A small brushed motor in a toy drives a 24-tooth crown gear of module 0.5 through this pinion. From the motor's front face, its knurled 2 mm shaft reaches 4.5 mm, and a bearing boss 6.15 mm across takes up the first 1.6. The crown gear's axis crosses the shaft's line at right angles, 9 mm from the motor's face. Its teeth lie between 2.35 and 3.3 mm from that face; their tips stand 2.15 mm from the shaft's axis and the floor between them 3.2. The pinion must stay on without glue at the motor's stall torque of 4.3 mN m and run at up to 4400 rpm, in light grease. The reduction is 2.4:1, and 100,000 are needed each year.

Ten teeth of module 0.5 give the 2.4:1 ratio. Their tips reach a radius of 3.05 mm and clear the crown gear's floor by 0.15; the roots, at 1.93, clear its tips by 0.22. Stall puts only 4.3 / 2.5 = 1.7 N on a tooth, so a metal pinion isn't needed. Injection-moulded acetal is quieter against a plastic crown gear and cheap at this number.

Holding on to the shaft is the harder part. The bore is 1.94 mm, a press of 0.06 on the 2 mm shaft. That stretches the plastic by about 3%, which acetal bears, and the knurl bites in. The pinion is 2.8 mm long, nearly all of the 2.9 between the boss and the shaft's end, for the most grip. Nearly 1 mm of wall remains under the teeth. Acetal relaxes with time, so the hold must be tested on aged samples.

The part in OpenSCAD (millimetres):

```openscad
// Motor pinion. z = 0 is at the shaft's end, 4.5 mm from the motor's front face, and z runs toward the motor.

$fn = 96;

PITCH = 8;
GEAR_MODULE = 0.5;
MOTOR_TEETH = 10;
SHAFT_D = 2;
MOTOR_PINION_W = 2.8;
ARC_STEPS = 12;

function polar(r, a) = r * [cos(a), sin(a)];

// Points of the arc from a through b to c, less than half a turn
function arc(a, b, c) =
    let (
        u = b - a,
        v = c - a,
        centre = a + [v.y * (u * u) - u.y * (v * v), u.x * (v * v) - v.x * (u * u)] / (2 * cross(u, v)),
        p = a - centre,
        q = c - centre,
        sweep = atan2(cross(p, q), p * q)
    )
    [for (k = [0:ARC_STEPS])
        let (t = sweep * k / ARC_STEPS)
        centre + [p.x * cos(t) - p.y * sin(t), p.x * sin(t) + p.y * cos(t)]];

function without_last(points) = [for (i = [0:len(points) - 2]) points[i]];

// A 20 degree involute outline with rounded roots, and a tooth on +x.
module teeth(gear_module, count, shift = 0, backlash = 0.06, addendum = 1) {
    deg = 180 / PI;
    pitch_r = gear_module * count / 2;
    angle = 20;
    base_r = pitch_r * cos(angle);
    tip_r = pitch_r + gear_module * (shift + addendum);
    root_r = pitch_r + gear_module * (shift - 1.25);
    thickness = gear_module * (PI / 2 + 2 * shift * tan(angle)) - backlash;

    function half_tooth(r) =
        let (roll = acos(min(base_r / r, 1)))
        (thickness / 2 / pitch_r + tan(angle) - tan(roll)) * deg - angle + roll;

    start = max(base_r, root_r + 0.4 * gear_module);
    flank = [for (k = [0:2])
        let (r = start + (tip_r - start) * k / 2)
        [r, half_tooth(r)]];
    flare = min(0.26 * gear_module / root_r * deg, 0.8 * (180 / count - flank[0][1]));
    side = concat(
        [[root_r, flank[0][1] + flare],
         [root_r + 0.35 * (start - root_r), flank[0][1] + 0.3 * flare]],
        flank
    );

    polygon([
        for (k = [0:count - 1])
            let (
                middle = 360 * k / count,
                a = [for (s = side) polar(s[0], middle - s[1])],
                b = [for (s = side) polar(s[0], middle + s[1])]
            )
            each concat(
                without_last(arc(a[0], a[1], a[2])),
                arc(a[2], a[3], a[4]),
                without_last(arc(b[4], b[3], b[2])),
                arc(b[2], b[1], b[0])
            )
    ]);
}

difference() {
    linear_extrude(MOTOR_PINION_W)
        teeth(GEAR_MODULE, MOTOR_TEETH, 0.1);
    cylinder(h = PITCH, d = SHAFT_D - 0.06, center = true);
}
```
